A solenoid that closes a transfer switch needs an iron path around its coil, from a steel top plate down to the fixed core. From the coil's axis and the plate's underside: the coil is 48 mm in diameter and 64 long; the core's flange, 4 mm thick, lies below it and is held by an M6 screw on the axis. The plate has 4.5 mm holes 37 mm to each side, 8 ahead of the axis and 10 behind. A rectifier sits against the right-hand outside, with its M3 screw 38 below the plate and 9 ahead. The frame leaves 42.5 mm to each side and 25.5 behind. The 23.7 mm plunger must pull 300 N when almost home, with the linkage greased, and the core is pulled with at most 1.1 kN. We build 10,000 a year.

Flux wants short, thick steel without joints, so the yoke is one strip of 4 mm S235 bent to a hat. A progressive die pierces floor and leg, bends the hat, then pierces the ears and cuts it off; tapping and zinc plating follow. The ears' 3.3 mm tapping holes begin only 2.85 mm from the bends, and would be drawn oval if they were pierced first.

The legs stand 49 mm apart inside, 0.5 mm clear of the coil on each side, and the floor lies 68 mm down, under coil and flange. The strip is 40.5 mm wide. A pull of 300 N on the plunger's 441 mm² takes 1.3 T, which makes 1.8 T in the two legs' 324 mm², before leakage. That is close to saturation but still usable.

The ears reach 41.5 mm to each side, 1 short of the frame, and carry four M4 threads, nearly six turns each in 4 mm. The floor has a 6.6 mm hole for the core's screw. Taken as a beam 53 mm long, it sees 161 MPa there at 1.1 kN. An M3 thread in the right leg holds the rectifier.

The part in FreeCAD (millimetres):

```python
"""Closing yoke.

The coil's axis stands at x = 58, y = -28, and the plate's underside lies at z = 18.
x runs to the right, y to the rear and z upward.
"""

import FreeCAD as App
import Part
from FreeCAD import Vector
from math import sqrt

SIDES = (1, -1)  # right and left of the coil's axis
SHEET = 2.5
COIL_X = 58
COIL_Y = -28
YOKE = 4
SHELF_W = 22
COIL_LONG = 64
COIL_D = 48
COIL_TOP = SHELF_W - YOKE
COIL_BOTTOM = COIL_TOP - COIL_LONG
YOKE_FLOOR = COIL_BOTTOM - YOKE
YOKE_SCREWS = [(COIL_X + s * 37, y) for s in SIDES for y in (-36, -18)]
RECTIFIER = (COIL_X + COIL_D / 2 + 0.5 + YOKE, -37, -20)  # its screw's place on the right leg's outside


def outline(y, *corners):
    """A polygon in (x, z) at this y; a third number rounds that corner, which must be square."""
    points = [Vector(c[0], y, c[1]) for c in corners]
    bends = []
    for i, corner in enumerate(corners):
        point = points[i]
        radius = corner[2] if len(corner) == 3 else 0
        back = (points[i - 1] - point).normalize()
        ahead = (points[(i + 1) % len(points)] - point).normalize()
        middle = point + (back + ahead) * (radius * (1 - 1 / sqrt(2)))
        bends.append((radius, point + back * radius, middle, point + ahead * radius))
    edges = []
    for bend, following in zip(bends, bends[1:] + bends[:1]):
        radius, start, middle, end = bend
        if radius:
            edges.append(Part.Arc(start, middle, end).toShape())
        edges.append(Part.makeLine(end, following[1]))
    return Part.Face(Part.Wire(edges))


inside = COIL_D / 2 + 0.5
outside = inside + YOKE
hat = [
    (-41.5, COIL_TOP),
    (-inside, COIL_TOP, 2 * YOKE),
    (-inside, YOKE_FLOOR, YOKE),
    (inside, YOKE_FLOOR, YOKE),
    (inside, COIL_TOP, 2 * YOKE),
    (41.5, COIL_TOP),
    (41.5, COIL_TOP - YOKE),
    (outside, COIL_TOP - YOKE, YOKE),
    (outside, YOKE_FLOOR - YOKE, 2 * YOKE),
    (-outside, YOKE_FLOOR - YOKE, 2 * YOKE),
    (-outside, COIL_TOP - YOKE, YOKE),
    (-41.5, COIL_TOP - YOKE),
]
profile = outline(-SHEET, *[(COIL_X + c[0], *c[1:]) for c in hat])
yoke = profile.extrude(Vector(0, SHEET - 43, 0))

ends = [
    e for e in yoke.Edges
    if abs(abs(e.CenterOfMass.x - COIL_X) - 41.5) < 0.01 and e.BoundBox.ZLength > YOKE / 2
]
yoke = yoke.makeFillet(2, ends)

holes = [Part.makeCylinder(4 / 2, YOKE, Vector(x, y, COIL_TOP - YOKE)) for x, y in YOKE_SCREWS]
holes.append(Part.makeCylinder(6.6 / 2, YOKE, Vector(COIL_X, COIL_Y, YOKE_FLOOR - YOKE)))
holes.append(Part.makeCylinder(3 / 2, YOKE, Vector(*RECTIFIER), Vector(-1, 0, 0)))

result = yoke.cut(holes)
Part.show(result)
```
